Bridge of a small gantry: it carries a 0.4 kg head over labware. Datum: centre x, guide face y = 0 (rear positive), feet z = 0.

- Feet stand on seats x 76-90.5, y ±6: 2.5 mm dowels, 4 high, at (±88, 2.5); M4 from below at (±81.5, 0).
- Fixed deck, z 9-16, reaches x = ±86; casing walls stand at ±91.4. Labware is 37 high within ±70.
- Travel is 127 forward. At its rear end a fixed wall stands at y = 7; at its front end the casing's bends, up to z = 9, come in to x = ±91 at y = -6.
- Guide rail, 9 wide, z = 61.5, x -88.3 to 51.7: M3 at -78.3, then every 40.
- Screwed from behind, M2.5: motor bracket (56.5, z 43.2 and 79.8); end bracket (-83 and -75.5, z 45).
- Sensor: M2 at x = -75.5, z 79.2 and 84.7.
- Cover, inside ±88.6, roof z = 89.6, R16: M2 from the sides at y = 2.5, z 53.5 and 67.5.
- A ribbon, 5.7 x 0.7, climbs inside each leg at y = -3.2.

A stall pushes 37 N sideways. 100 yearly.

Separate legs would add two joints that could lean, so beam and legs are one piece, milled from 6061. The beam is 6 mm thick, enough for the rail's M3 threads.

Between deck and wall there are only 5.4 mm. The leg takes x = 86.8 to 90.5, which leaves at least 0.8 mm on each side along the straight walls. At the front end of travel the feet's front corners pass the casing's bends by only 0.4 mm, so that gap is to be checked when the casing goes on. The leg is 12 mm deep from front to back. Its front half is cut back to x = 88, so the ribbon lies in a rebate clear of the deck.

Taking all 33 mm up to the beam as thin, 37 N sways the portal by 37 x 33³ / (12 x 70,000 x 66) = 0.02 mm. In fact the leg widens above the deck into a broad web.

A shoulder 1 mm high runs under the rail and sets it straight. The dowel holes are 2.52 mm, so the bridge lifts off and returns to its place. The deck must come out first: the feet reach under it and can rise only 2.5 mm, while the dowels stand 4 mm high. The head must come off too, or else the hood, whose ceiling is only 1.5 mm above it. Bracket screws are countersunk in the rear face.

The model, in FreeCAD:

```python
"""Cross plate. The gantry's portal in one piece: its legs go down beside the deck and stand on the seats of a yoke, each on a dowel. A ribbon lies in the rebate of each leg.

In this program the guide face is at y = 153, and the feet stand at z = 37.5.
"""

import math

import FreeCAD as App
import Part
from FreeCAD import Vector

FORTH = Vector(0, -1, 0)
BACK = Vector(0, 1, 0)
UP = Vector(0, 0, 1)
SIDES = (-1, 1)
HOOP_SHEET = 1.9
SHIM = 0.91
SHOULDER_H = 1
DOWEL_L = 8
DOWEL_FREE_D = 2.52
NEMA11 = 28.2
SENSOR_T = 5
YOKE_Y = (147, 177)
YOKE_END_Y, YOKE_SEAT_X, YOKE_SEAT_Z = 159, 76, 37.5
HOOP_HALF = 90.5
HOOP_TOP = 129
HOOP_R = 16
HOOP_HEM = 55
HOOP_INNER, HOOP_UNDER = HOOP_HALF - HOOP_SHEET, HOOP_TOP - HOOP_SHEET
TUNNEL_Z = 85
LEG_FOOT_X, LEG_FOOT_TOP, LEG_NECK_X, LEG_REBATE_X, LEG_TOP, LEG_WEB_X = YOKE_SEAT_X + 1, 44, 86.8, 88, 76.5, 71
LEG_DOWELS = [Vector(s * 88, 155.5, YOKE_SEAT_Z) for s in SIDES]
CROSS_Y = (153, YOKE_END_Y)
X_RAIL_X = (-88.3, 51.7)
X_SCREW_Z = 99
X_BRACKET_X = (53, 56)
X_LUG_L = 7
X_LUG_H = 7.4
CARRIAGE_TOP = 119
SOLE_Z = (77, 84)


class Guide:
    """A miniature ball guide, to its catalogue sizes."""

    def __init__(self, rail_w, under_head, pitch):
        self.rail_w = rail_w
        self.under_head = under_head
        self.pitch = pitch


MGN9C = Guide(9, 3, 20)


class Screws:
    """Like screws: the way they are driven, the thickness they pass before their thread, and where their heads seat."""

    def __init__(self, spec, way, grip, at):
        self.spec = spec
        self.way = way
        self.grip = grip
        self.at = at

    @property
    def d(self):
        return float(self.spec.split("M")[1].split("x")[0])

    @property
    def length(self):
        return float(self.spec.split("x")[1])


def rail_holes(guide, length):
    count = int((length - 10) // guide.pitch) + 1
    return [(length - (count - 1) * guide.pitch) / 2 + k * guide.pitch for k in range(count)]


def rail_screws(spec, guide, ends, used):
    holes = rail_holes(guide, ends[1] - ends[0])
    return Screws(spec, BACK, guide.under_head, [Vector(ends[0] + holes[k], CROSS_Y[0] - guide.under_head, X_SCREW_Z) for k in used])


LEG_SCREWS = Screws("ISO4762 M4x12", UP, 6, [Vector(s * 81.5, (YOKE_Y[0] + YOKE_END_Y) / 2, YOKE_SEAT_Z - 6) for s in SIDES])
CROSS_SCREWS = [Screws("ISO10642 M2x6", Vector(-s, 0, 0), HOOP_SHEET, [Vector(s * HOOP_HALF, 155.5, z) for z in (91, 105)]) for s in SIDES]
X_RAIL_SCREWS = rail_screws("ISO4762 M3x8", MGN9C, X_RAIL_X, (0, 2, 4, 6))
X_BRACKET_SCREWS = Screws("ISO10642 M2.5x10", FORTH, CROSS_Y[1] - CROSS_Y[0], [Vector(X_BRACKET_X[0] + X_LUG_L / 2, CROSS_Y[1], X_SCREW_Z + s * (NEMA11 + 1 + X_LUG_H) / 2) for s in SIDES])
X_END_SCREWS = Screws("ISO10642 M2.5x10", FORTH, CROSS_Y[1] - CROSS_Y[0], [Vector(x, CROSS_Y[1], 82.5) for x in (-83, -75.5)])
X_SENSOR_SCREWS = Screws("ISO4762 M2x8", BACK, SENSOR_T, [Vector(-75.5, CROSS_Y[0] - SENSOR_T, CARRIAGE_TOP + SHIM / 2 + s * 5.5 / 2) for s in SIDES])
PITCH = {1.6: 0.35, 2: 0.4, 2.5: 0.45, 3: 0.5, 4: 0.7}
CLEARANCE = {1.6: 1.8, 2: 2.2, 2.5: 2.8, 3: 3.4, 4: 4.5}
COUNTERSUNK = 2.24  # ISO 10642: head over thread
DRILL_POINT = 0.3  # of the diameter


def outline(y, *corners):
    """A polygon face at y, from (x, z) corners; a corner's third number is its radius."""
    points = [Vector(c[0], y, c[1]) for c in corners]
    starts, ends, arcs = [], [], []
    for i, (corner, p) in enumerate(zip(corners, points)):
        start = end = p
        if len(corner) > 2:
            radius = corner[2]
            a = (points[i - 1] - p).normalize()
            b = (points[(i + 1) % len(points)] - p).normalize()
            half = a.getAngle(b) / 2
            reach = radius / math.tan(half)
            start, end = p + a * reach, p + b * reach
            middle = p + (a + b).normalize() * (radius / math.sin(half) - radius)
            arcs.append(Part.Arc(start, middle, end).toShape())
        else:
            arcs.append(None)
        starts.append(start)
        ends.append(end)
    edges = []
    for i, arc in enumerate(arcs):
        edges.append(Part.LineSegment(ends[i - 1], starts[i]).toShape())
        if arc:
            edges.append(arc)
    return Part.Face(Part.Wire(edges))


def both_sides(*corners):
    """The corners of a right half, and their mirror images."""
    return (*corners, *((-c[0], *c[1:]) for c in reversed(corners)))


def size(limits):
    return limits[1] - limits[0]


def block(x, y, z):
    """A box between three pairs of limits."""
    return Part.makeBox(size(x), size(y), size(z), Vector(x[0], y[0], z[0]))


def sink(points, way, *profile):
    """The tools for a round form at each point, from (diameter, depth) steps."""
    tools = []
    for p in points:
        for (d1, top), (d2, bottom) in zip(profile, profile[1:]):
            if bottom == top:
                continue
            base = p + way * top
            if d1 == d2:
                tools.append(Part.makeCylinder(d1 / 2, bottom - top, base, way))
            else:
                tools.append(Part.makeCone(d1 / 2, d2 / 2, bottom - top, base, way))
    return tools


def clear_holes(screws):
    """Clearance holes, countersunk for countersunk screws."""
    d, head = CLEARANCE[screws.d], COUNTERSUNK * screws.d
    return sink(screws.at, screws.way, (head, 0), (d, (head - d) / 2), (d, screws.grip))


def thread_starts(screws):
    return [p + screws.way * screws.grip for p in screws.at]


def tap_depths(screws):
    """How deep a blind thread is tapped and drilled."""
    lead = 1.5 * PITCH[screws.d]
    tap = round(screws.length - screws.grip + lead + 0.05, 1)
    return tap, round(tap + lead + 0.1, 1)


def tapped_holes(screws, through=None):
    """Threads through that thickness, or blind ones with room for the tap's lead and the drill's point."""
    d = screws.d
    if through:
        return sink(thread_starts(screws), screws.way, (d, 0), (d, through))
    pilot, (tap, drill) = d - PITCH[d], tap_depths(screws)
    return sink(thread_starts(screws), screws.way, (d, 0), (d, tap), (pilot, tap), (pilot, drill), (0, drill + DRILL_POINT * pilot))


def fit_holes(points, way, d, depth):
    """Holes with a lead-in."""
    return sink(points, way, (d + 0.6, 0), (d, 0.3), (d, depth))


foot = (LEG_FOOT_X, LEG_FOOT_TOP), (LEG_FOOT_X, YOKE_SEAT_Z), (HOOP_HALF, YOKE_SEAT_Z), (HOOP_HALF, LEG_TOP)
rail_edge = X_SCREW_Z - MGN9C.rail_w / 2

arch = outline(CROSS_Y[1], *both_sides(
    (LEG_WEB_X, SOLE_Z[0], 6), (LEG_NECK_X, HOOP_HEM + 1, 6), (LEG_NECK_X, LEG_FOOT_TOP, 2.2), *foot,
    (HOOP_INNER, TUNNEL_Z - 1, 6), (HOOP_INNER, HOOP_UNDER - 0.2, HOOP_R + 0.2)))
plate = arch.extrude(FORTH * size(CROSS_Y))

leg = outline(CROSS_Y[0], (LEG_REBATE_X, LEG_FOOT_TOP, 2.2), *foot, (LEG_REBATE_X, LEG_TOP))
leg = leg.extrude(FORTH * (CROSS_Y[0] - YOKE_Y[0]))
shoulder = block((-HOOP_INNER, X_RAIL_X[1]), (CROSS_Y[0] - SHOULDER_H, CROSS_Y[0]), (rail_edge - 5, rail_edge))  # the X rail's shoulder
plate = plate.fuse([leg, leg.mirror(Vector(0, 0, 0), Vector(1, 0, 0)), shoulder]).removeSplitter()

tools = fit_holes(LEG_DOWELS, UP, DOWEL_FREE_D, DOWEL_L / 2 + 1.5)
tools += clear_holes(X_BRACKET_SCREWS)
tools += clear_holes(X_END_SCREWS)
tools += tapped_holes(LEG_SCREWS, LEG_FOOT_TOP - YOKE_SEAT_Z)
tools += tapped_holes(X_RAIL_SCREWS, size(CROSS_Y))
tools += tapped_holes(X_SENSOR_SCREWS, size(CROSS_Y))
for screws in CROSS_SCREWS:
    tools += tapped_holes(screws)

result = plate.cut(tools).removeSplitter()
Part.show(result)
```
